The large hatch on our drone's back is a 2 mm plastic shell, too thin at its lower edges to press on a seal. Each side needs a strip inside that edge.

Heights are above the ground, y is from the nose. The hatch's sides rest on a level sill at z = 545, with a foam seal 3 mm thick when free and 2 mm when squeezed, so the strip's underside is at z = 547. The straight part runs from y = 272 to 1050. At z = 551 the shell's inner face is about 145 mm from the aircraft's middle at y = 300 and 198 mm at y = 800, on a smooth curve. It leans inward as it rises: at z = 547 it is 2.4 mm farther out at y = 300, and 1.2 mm at y = 800.

A 4 mm pin at y = 303 must stand in each strip and drop into the sill, to locate the hatch. Suction in flight pulls with about 120 N on each side. Rain reaches the edge. 120 a year.

What the thin shell lacks is a flat, stiff edge. I bond in a strip of 4 mm plywood, laser-cut to the hull's inside curve and varnished. Cut flat from sheet it needs no bending, and the same piece turned over serves the other side.

It runs from y = 278 to 1046, almost the full straight part, and ends short of the hatch's corners. The width is 16 mm all along, measured across the aircraft, and at least 15.4 mm square to the edge, so the foam gets a nearly even band and the pin has wood round it. The outer edge leaves 0.1 mm for epoxy against the shell, but only at the strip's top, as the edge is cut square and the shell leans. At the underside the gap is about 2.5 mm at y = 300 and 1.3 mm at y = 800. The epoxy must be thickened, and fill this wedge.

The pin's hole is 4.2 mm, in the middle of the width at y = 303, near the front, where the hatch is located first. Suction of 120 N spread over 768 mm of glue line is negligible; the strip is there for stiffness.

The part in FreeCAD (millimetres):

```python
"""Main rail. The strip bonded inside each edge of a hatch, or the foam seal under it.

x is from the aircraft's middle and y from the nose. z = 0 is the middle of the strip's thickness, 549 above the ground."""

import math
import FreeCAD as App
import Part
from FreeCAD import Vector

BOND = 0.1
DRAFT = 1.5  # degrees, where a moulding meets its parting
HULL_WALL = 2
HULL = [(0, 4, 472, 467, 463, 20), (4, 21, 485, 467, 452, 20), (15, 43, 501, 467, 438, 20), (35, 67, 520, 467, 421, 20),
        (60, 90, 538, 467, 405, 20), (100, 116, 561, 467, 388, 19), (150, 139, 584, 467, 376, 18), (220, 161, 610, 467, 367, 15),
        (300, 178, 633, 467, 363, 12), (500, 201, 674, 469, 359, 5), (800, 211, 702, 473, 357, 0), (1100, 206, 702, 477, 354, 0),
        (1400, 190, 682, 480, 351, 0), (1700, 167, 652, 483, 350, 0), (2000, 139, 622, 486, 358, 0), (2300, 111, 597, 488, 377, 0),
        (2590, 88, 578, 490, 402, 0)]
HULL_FULL = (0.58, 0.72)  # fullness of the section above and below the chine; 0.55 is an ellipse
SILL, REAR_SILL = 545, 560
GASKET_T, GASKET_FREE, RAIL_T, RAIL_W = 2, 3, 4, 16  # the foam is squeezed by a third
RAILS = {"Main": (278, 1046, SILL), "Rear": (1666, 2140, REAR_SILL)}


def cos(degrees):
    return math.cos(math.radians(degrees))


def tan(degrees):
    return math.tan(math.radians(degrees))


def faired(rows, x):
    """The row at x, on curves that pass through the given rows and never overshoot them."""
    k = min(max(sum(r[0] <= x for r in rows) - 1, 0), len(rows) - 2)
    step = rows[k + 1][0] - rows[k][0]
    t, out = (x - rows[k][0]) / step, []
    for i in range(1, len(rows[0])):
        rates = [(rows[j + 1][i] - rows[j][i]) / (rows[j + 1][0] - rows[j][0]) for j in (max(k - 1, 0), k, min(k + 1, len(rows) - 2))]
        p, q = (2 * a * b / (a + b) * step if a * b > 0 else 0 for a, b in zip(rates, rates[1:]))
        out.append((1 + 2 * t) * (1 - t) ** 2 * rows[k][i] + t * (1 - t) ** 2 * p + t * t * (3 - 2 * t) * rows[k + 1][i] + t * t * (t - 1) * q)
    return out


def steepness(rows, x):
    """For each column, how much thicker a wall is across the section than square to the surface."""
    return [math.hypot(1, b - a) for a, b in zip(faired(rows, x - 0.5), faired(rows, x + 0.5))]


def steps(a, b, count):
    return [a + (b - a) * k / count for k in range(count + 1)]


def solve(f, lo, hi):
    """Where f changes its sign between lo and hi."""
    rising = f(hi) > f(lo)
    for _ in range(30):
        mid = (lo + hi) / 2
        lo, hi = (lo, mid) if (f(mid) > 0) == rising else (mid, hi)
    return lo


def bezier(poles, t):
    return tuple(sum(w * p[i] for w, p in zip(((1 - t) ** 3, 3 * t * (1 - t) ** 2, 3 * t * t * (1 - t), t ** 3), poles)) for i in (0, 1))


def hull_poles(y, wall=0):
    """Poles (x, z) of the fuselage's upper and lower quarter at y, from the parting to the chine, a wall's thickness inside the skin."""
    (w, top, chine, belly, lean), slant = faired(HULL, y), steepness(HULL, y)
    w, top, belly = w - wall * slant[0] / cos(lean), top - wall * slant[1], belly + wall * slant[3]
    start = -0.5 * bool(wall)
    return [[(start, z), (full * w, z - math.copysign(full * w * tan(DRAFT), z - chine)),
             (w - min(full * abs(z - chine), 0.5 * w) * tan(lean), chine + full * (z - chine)), (w, chine)] for z, full in zip((top, belly), HULL_FULL)]


def hull_x(y, z, wall=0):
    """Half width of the fuselage at that height."""
    upper, lower = hull_poles(y, wall)
    poles = upper if z > upper[3][1] else lower
    return bezier(poles, solve(lambda t: bezier(poles, t)[1] - z, 0, 1))[0]


def band(*sides):
    """A face bounded by splines through each list of points, with straight lines between them."""
    edges = []
    for side, following in zip(sides, (*sides[1:], sides[0])):
        curve = Part.BSplineCurve()
        curve.interpolate(side)
        edges += [curve.toShape(), Part.LineSegment(side[-1], following[0]).toShape()]
    return Part.Face(Part.Wire(edges))


def rail_pin(name):
    start, _, sill = RAILS[name]
    return hull_x(start + 25, sill + GASKET_T + RAIL_T, HULL_WALL) - RAIL_W / 2, start + 25


name = "Main"
gasket = False

start, end, sill = RAILS[name]
thickness = GASKET_FREE if gasket else RAIL_T
edge = [Vector(hull_x(y, sill + GASKET_T + RAIL_T, HULL_WALL + BOND), y, -thickness / 2) for y in steps(start, end, 10)]
rail = band(edge, [p - Vector(RAIL_W, 0, 0) for p in edge[::-1]]).extrude(Vector(0, 0, thickness))
hole = Part.makeCylinder(2.5 if gasket else 2.1, thickness, Vector(*rail_pin(name), -thickness / 2))

result = rail.cut(hole)
Part.show(result)
```
